A steering servo needs an upper housing that closes its gear chamber and carries it in the car. X is measured from the body's middle, Z from the servo's base.

- Sits at Z 17 on a 35.5 x 15 mm case, drafted to 35.2 x 14.7 there, whose deck, 33.6 x 13.1 with its corners cut away to 1.75 mm from the screws' axes, stands 0.9 higher.
- Bearing 6 x 10 x 3 at X -5.75, Z 26.1 to 29.1. Its 5.99 mm shaft leaves through the top; a horn turns above Z 30.
- Fixed pins, with knurls 0.04 mm high near their upper ends: 1.5 mm at X 2.51, up to Z 28.6; 1.2 mm at X 9.51, up to Z 27.4, held only here. Their gears end at Z 25.8 and 22.9.
- Wheels: 12.5 mm round the shaft to Z 25.8; 11.55 mm round the pins to Z 22.6 and 20.4.
- Four 1.6 mm screws from below on 32 x 11.5, tips at Z 23.3.
- Car posts at Z 20.2: ears 2.1 thick, 4.2 mm holes on 42.5 x 7.5, 2.5 mm slots to the ends.
- Stall: 100 N on the bearing, 32 N on the short pin at Z 21.7.
- Grit; 100,000 yearly.

The short pin is the hard part: it has no lower support. Its load gives 32 N x 1.3 mm = 42 N mm at the mouth of its seat. I make that seat 4.4 mm deep in a boss that hangs from the roof, with ribs to both side walls and the end wall. The other pin gets 2.7 mm. Both seats are 0.01 mm under the pin, and the knurls bite into them to hold it.

PA6-GF30 is stiff enough at 0.9 mm walls, or 0.8 mm at the ends under the ears, and injection moulding forms ears, bosses and seats in one shot. The main walls have at least 0.5° draft, and the mould parts in a step from the seam to the ears, so it needs no slides.

The bearing seat is 9.95 mm for a light press. Its shoulder is relieved to 8.2 mm across, so it touches only the outer ring, and the shaft passes a 6.3 mm hole. The screws form their own threads in 1.35 mm pilots over 4.8 mm, above a clearance mouth 1.8 mm wide and 1.5 mm deep.

The part in FreeCAD (millimetres):

```python
"""Top cover."""

import math
import FreeCAD as App
import Part
from FreeCAD import Vector

LENGTH, WIDTH, HEIGHT = 35.5, 15.0, 30.0
TOP_SEAM_Z = 17.0
CORNER_R, EDGE_R, BLEND_R, DRAFT = 1.0, 0.3, 0.4, 0.5
GATE_D, GATE_DEPTH, GATE_PIP_D = 1.7, 0.2, 0.8
WALL, INNER_R = 0.9, 0.25
SEAT_PRESS = 0.05  # on the bearings' diameter
LEAD_IN, SMALL_LEAD_IN = 0.3, 0.1
LUG_SPAN, LUG_Z, LUG_T, LUG_R = 48.5, 20.2, 2.1, 0.6
MOUNT_X, MOUNT_Y, MOUNT_D, MOUNT_SLOT, MOUNT_EDGE_R = 42.5, 7.5, 4.2, 2.5, 0.2
SKIRT_LENGTH, END_WALL_INSET = 33.8, 0.1
SHOULDER_Z, RIDGE_Z, RIDGE_LENGTH, RIDGE_STEP = 26.0, 29.0, 19.0, 0.8
CROWN_Z, CROWN_WIDTH, CROWN_X0, CROWN_X1, CROWN_LEAN = 29.5, 13.0, -13.2, 14.4, 28
BOSS_D, SHAFT_HOLE_D = 11.8, 6.3
PANEL_X, PANEL_LENGTH, PANEL_RIM, PANEL_DEPTH = 7.5, 8.0, 0.4, 0.3
SCREW_X = 32.0
SCREW_Y = 11.5
SCREW_CLEAR_D, SCREW_BOSS_R = 1.8, 1.7
PILOT_D, PILOT_DEPTH, PILOT_MOUTH = 1.35, 7.1, 1.5
TIP_ROOM = 0.3
END_PLAY, PASSING_ROOM = 0.1, 0.4  # at each thrust face, and between gears that overlap
OUTPUT_X = -5.75
MIDDLE_X = OUTPUT_X + 8.26
FAR_X = MIDDLE_X + 7.0
DECK_Z = TOP_SEAM_Z + WALL
GEAR_1_Z, WHEEL_1_W = DECK_Z + TIP_ROOM, 0.8
GEAR_2_Z, WHEEL_2_W = GEAR_1_Z + WHEEL_1_W + PASSING_ROOM, 1.0
GEAR_3_Z, WHEEL_3_W = GEAR_2_Z + WHEEL_2_W + PASSING_ROOM, 1.8
OUTPUT_WHEEL_Z, OUTPUT_WHEEL_W = GEAR_3_Z + WHEEL_3_W + PASSING_ROOM, 2.8
GEAR_2_H = OUTPUT_WHEEL_Z - END_PLAY - GEAR_2_Z
GEAR_3_H = OUTPUT_WHEEL_Z + OUTPUT_WHEEL_W - GEAR_3_Z
MIDDLE_PIN, MIDDLE_PIN_Z = (1.5, 14.0), 14.6
FAR_PIN, FAR_PIN_Z = (1.2, 8.0), GEAR_2_Z
PIN_PRESS = 0.01
PIN_BOSS_D = 3.3
UPPER_BEARING, UPPER_BEARING_Z = (6.0, 10.0, 3.0), 26.1  # MR106ZZ
RING_T = 0.45
RING_RELIEF = 0.1
SCREW_SPOTS = [(x * SCREW_X / 2, y * SCREW_Y / 2) for x in (-1, 1) for y in (-1, 1)]


def leaning(height, angle=DRAFT):
    """How far a wall leans over that height."""
    return height * math.tan(math.radians(angle))


def outline(corners):
    """The closed wire through those corners, each a point and its fillet radius."""
    bends = []
    for i, (p, r) in enumerate(corners):
        back = (corners[i - 1][0] - p).normalize()
        onward = (corners[(i + 1) % len(corners)][0] - p).normalize()
        if r:
            half_angle = back.getAngle(onward) / 2
            reach = r / math.tan(half_angle)
            middle = p + (back + onward).normalize() * (r / math.sin(half_angle) - r)
            bends.append((p + back * reach, middle, p + onward * reach))
        else:
            bends.append((p, None, p))
    edges = []
    for i, (start, middle, end) in enumerate(bends):
        edges.append(Part.LineSegment(bends[i - 1][2], start).toShape())
        if middle is not None:
            edges.append(Part.Arc(start, middle, end).toShape())
    return Part.Wire(edges)


def prism(corners, half_width):
    """A side profile of (x, z, fillet radius) corners, extruded both ways along y."""
    wire = outline([(Vector(x, -half_width, z), r) for x, z, r in corners])
    return Part.Face(wire).extrude(Vector(0, 2 * half_width, 0))


def rectangle(length, width, r, z, x=0.0):
    """A rectangle at height z, centred on x, with rounded corners."""
    return outline([(Vector(x + i * length / 2, j * width / 2, z), r) for i, j in ((1, 1), (-1, 1), (-1, -1), (1, -1))])


def block(length, width, r, z0, z1, angle=DRAFT, x=0.0):
    """That rectangle from z0 to z1, drafted so that it narrows toward z1."""
    inset = leaning(abs(z1 - z0), angle)
    top = rectangle(length - 2 * inset, width - 2 * inset, r - inset if r else 0, z1, x)
    return Part.makeLoft([rectangle(length, width, r, z0, x), top], True, True)


def chamber_outline(z, inset=0.0):
    """The inside of the case, between its four screw bosses."""
    x, y = LENGTH / 2 - WALL - inset, WIDTH / 2 - WALL - inset
    boss_r = SCREW_BOSS_R + inset
    boss_x, boss_y = SCREW_X / 2 - boss_r, SCREW_Y / 2 - boss_r
    quarter = [(x, boss_y, EDGE_R - inset), (boss_x, boss_y, boss_r), (boss_x, y, EDGE_R - inset)]
    half = quarter + [(-px, py, r) for px, py, r in reversed(quarter)]
    corners = half + [(-px, -py, r) for px, py, r in half]
    return outline([(Vector(px, py, z), r) for px, py, r in corners])


def chamber(z0, z1):
    """That outline from z0 to z1, drafted so that it narrows toward z1."""
    return Part.makeLoft([chamber_outline(z0), chamber_outline(z1, leaning(z1 - z0))], True, True)


def lead_in(x, y, z, d, size=LEAD_IN):
    """The chamfer at the mouth of a hole that runs up from z."""
    return Part.makeCone(d / 2 + size, d / 2, size, Vector(x, y, z))


lug_top, end_x, knee_x = LUG_Z + LUG_T, LENGTH / 2, RIDGE_LENGTH / 2
shoulder_x = end_x - leaning(SHOULDER_Z - lug_top, 2 * DRAFT)
crown_run = leaning(CROWN_Z - SHOULDER_Z, CROWN_LEAN)
panel_x0, panel_x1 = PANEL_X - PANEL_LENGTH / 2, PANEL_X + PANEL_LENGTH / 2
ring_z, seat_z = UPPER_BEARING_Z, UPPER_BEARING_Z + UPPER_BEARING[2]
middle_boss_z, far_boss_z = GEAR_3_Z + GEAR_3_H + END_PLAY, GEAR_2_Z + GEAR_2_H + END_PLAY

# Side profile with the lugs, drafted from the seam
half = [(SKIRT_LENGTH / 2, TOP_SEAM_Z, 0), (SKIRT_LENGTH / 2, LUG_Z, 0), (LUG_SPAN, LUG_Z, 0), (LUG_SPAN, lug_top, 0),
        (end_x, lug_top, BLEND_R), (shoulder_x, SHOULDER_Z, BLEND_R)]
ridge = [(knee_x + RIDGE_STEP / 2, RIDGE_Z - RIDGE_STEP, BLEND_R), (knee_x, RIDGE_Z, BLEND_R), (-knee_x, RIDGE_Z, BLEND_R)]
cover = prism(half + ridge + [(-x, z, r) for x, z, r in reversed(half)], WIDTH)
cover = cover.common(block(LUG_SPAN, WIDTH, LUG_R, TOP_SEAM_Z, HEIGHT)).removeSplitter()
upper = [e for e in cover.Edges if e.BoundBox.ZMin > lug_top - EDGE_R]
cover = cover.makeFillet(EDGE_R, [e for e in upper if abs(e.CenterOfMass.y) > CROWN_WIDTH / 2 or abs(e.CenterOfMass.x) > MOUNT_X / 2])

# End walls under the lugs, rounded like the middle case
end_walls = block(LENGTH - 2 * END_WALL_INSET, WIDTH - 2 * END_WALL_INSET, CORNER_R, LUG_Z, TOP_SEAM_Z)
cover = cover.fuse(end_walls).removeSplitter()

# Crown, with the label panel and its gate
crown = prism([(CROWN_X0 - crown_run, SHOULDER_Z, 0), (CROWN_X1 + crown_run, SHOULDER_Z, 0), (CROWN_X1, CROWN_Z, BLEND_R), (panel_x1, CROWN_Z, 0),
               (panel_x1, HEIGHT, 0), (panel_x0, HEIGHT, 0), (panel_x0, CROWN_Z, 0), (CROWN_X0, CROWN_Z, BLEND_R)], WIDTH)
crown = crown.common(block(LUG_SPAN, CROWN_WIDTH + 2 * leaning(CROWN_Z - SHOULDER_Z), 0, SHOULDER_Z, SHOULDER_Z + HEIGHT))
panel = rectangle(PANEL_LENGTH - 2 * PANEL_RIM, CROWN_WIDTH - 2 * PANEL_RIM, EDGE_R, HEIGHT - PANEL_DEPTH, PANEL_X)
crown = crown.cut(Part.Face(panel).extrude(Vector(0, 0, PANEL_DEPTH)))
gate = Vector(PANEL_X, 0, HEIGHT - PANEL_DEPTH - GATE_DEPTH)
crown = crown.cut(Part.makeCylinder(GATE_D / 2, GATE_DEPTH, gate))
crown = crown.fuse(Part.makeCylinder(GATE_PIP_D / 2, 2 * GATE_DEPTH, gate)).removeSplitter()
cover = cover.fuse(crown).removeSplitter()

# Boss round the output
boss = Part.makeCylinder(BOSS_D / 2, HEIGHT - CROWN_Z, Vector(OUTPUT_X, 0, CROWN_Z))
boss = boss.makeFillet(BLEND_R, [e for e in boss.Edges if e.BoundBox.ZMin > HEIGHT - 0.01])
cover = cover.fuse(boss).removeSplitter()

# Slotted mounting holes
mount_x, slot_y = MOUNT_X / 2, MOUNT_SLOT / 2
slot_x = mount_x + math.sqrt((MOUNT_D / 2) ** 2 - slot_y ** 2)
slots = []
for y in (-MOUNT_Y / 2, MOUNT_Y / 2):
    a, b = Vector(slot_x, y + slot_y, LUG_Z), Vector(slot_x, y - slot_y, LUG_Z)
    c, d = Vector(mount_x + MOUNT_D, y - slot_y, LUG_Z), Vector(mount_x + MOUNT_D, y + slot_y, LUG_Z)
    arc = Part.Arc(a, Vector(mount_x - MOUNT_D / 2, y, LUG_Z), b).toShape()
    sides = [Part.LineSegment(p, q).toShape() for p, q in ((b, c), (c, d), (d, a))]
    slot = Part.Face(Part.Wire([arc] + sides)).extrude(Vector(0, 0, LUG_T))
    slots += [slot, slot.rotated(Vector(0, 0, 0), Vector(0, 0, 1), 180)]
cover = cover.cut(slots).removeSplitter()
cover = cover.makeFillet(MOUNT_EDGE_R, [e for e in cover.Edges if isinstance(e.Curve, Part.Circle)
                                        and math.isclose(e.Curve.Radius, MOUNT_D / 2, abs_tol=1e-4)
                                        and math.isclose(e.CenterOfMass.z, lug_top, abs_tol=1e-4)])

# Gear chamber, less the bosses that hang from its roof
eaves, ridge_z, roof = SHOULDER_Z - WALL - EDGE_R / 2, RIDGE_Z - WALL, CROWN_Z - WALL
vault = prism([(-end_x, TOP_SEAM_Z, 0), (end_x, TOP_SEAM_Z, 0), (end_x, eaves, 0), (knee_x - WALL / 2, ridge_z - RIDGE_STEP, BLEND_R),
               (knee_x - WALL, ridge_z, BLEND_R), (EDGE_R - knee_x, ridge_z, BLEND_R), (-end_x, eaves, 0)], WIDTH)
inset, run = leaning(WALL, (90 - CROWN_LEAN) / 2), leaning(roof - eaves, CROWN_LEAN)
attic = prism([(CROWN_X0 + inset - run, eaves, 0), (CROWN_X1 - inset + run, eaves, 0),
               (CROWN_X1 - inset, roof, 0), (CROWN_X0 + inset, roof, 0)], CROWN_WIDTH / 2 - WALL)
attic = attic.makeFillet(INNER_R, [e for e in attic.Edges if e.CenterOfMass.z > roof - INNER_R])
room = vault.fuse(attic).removeSplitter().common(chamber(TOP_SEAM_Z, HEIGHT))
bearing_boss = Part.makeCylinder(UPPER_BEARING[1] / 2 + WALL, HEIGHT - ring_z, Vector(OUTPUT_X, 0, ring_z)).multiFuse([
    Part.makeBox(UPPER_BEARING[0], WIDTH, HEIGHT - ring_z, Vector(OUTPUT_X - UPPER_BEARING[0] / 2, -WIDTH / 2, ring_z)),
    Part.makeBox(FAR_X - OUTPUT_X, WALL, HEIGHT - ring_z, Vector(OUTPUT_X, -WALL / 2, ring_z)),
]).removeSplitter()
room = room.cut(bearing_boss)
for x, boss_z in ((MIDDLE_X, middle_boss_z), (FAR_X, far_boss_z)):
    room = room.cut(Part.makeCone(PIN_BOSS_D / 2, PIN_BOSS_D / 2 + leaning(HEIGHT - boss_z, 2 * DRAFT), HEIGHT - boss_z, Vector(x, 0, boss_z)))
# The far pin hangs from its boss alone, so ribs tie that to three walls
rib_z0, rib_z1 = far_boss_z + TIP_ROOM, HEIGHT + TIP_ROOM
ribs = block(WALL, WIDTH, 0, rib_z0, rib_z1, -DRAFT, FAR_X)
ribs = ribs.fuse(block(end_x - FAR_X, WALL, 0, rib_z0, rib_z1, -DRAFT, (FAR_X + end_x) / 2)).removeSplitter()
room = room.cut(ribs).removeSplitter()
cover = cover.cut(room).removeSplitter()

# Bearing seat, whose shoulder touches the outer ring only
cover = cover.cut(Part.makeCylinder((UPPER_BEARING[1] - SEAT_PRESS) / 2, UPPER_BEARING[2], Vector(OUTPUT_X, 0, ring_z)))
cover = cover.cut(Part.makeCylinder(UPPER_BEARING[1] / 2 - 2 * RING_T, RING_RELIEF, Vector(OUTPUT_X, 0, seat_z)))
cover = cover.cut(Part.makeCylinder(SHAFT_HOLE_D / 2, HEIGHT - seat_z, Vector(OUTPUT_X, 0, seat_z)))
cover = cover.cut(lead_in(OUTPUT_X, 0, ring_z, UPPER_BEARING[1] - SEAT_PRESS))

# Seats of the pins, which are pressed in to the floor
for x, mouth, (d, length), pin_z in ((MIDDLE_X, middle_boss_z, MIDDLE_PIN, MIDDLE_PIN_Z), (FAR_X, far_boss_z, FAR_PIN, FAR_PIN_Z)):
    cover = cover.cut(Part.makeCylinder((d - PIN_PRESS) / 2, pin_z + length - mouth, Vector(x, 0, mouth)))
    cover = cover.cut(lead_in(x, 0, mouth, d - PIN_PRESS, SMALL_LEAD_IN))

# Pilot holes for the case screws
for x, y in SCREW_SPOTS:
    cover = cover.cut(Part.makeCylinder(PILOT_D / 2, PILOT_DEPTH, Vector(x, y, TOP_SEAM_Z)))
    cover = cover.cut(Part.makeCylinder(SCREW_CLEAR_D / 2, PILOT_MOUTH, Vector(x, y, TOP_SEAM_Z)))

result = cover.removeSplitter()
Part.show(result)
```
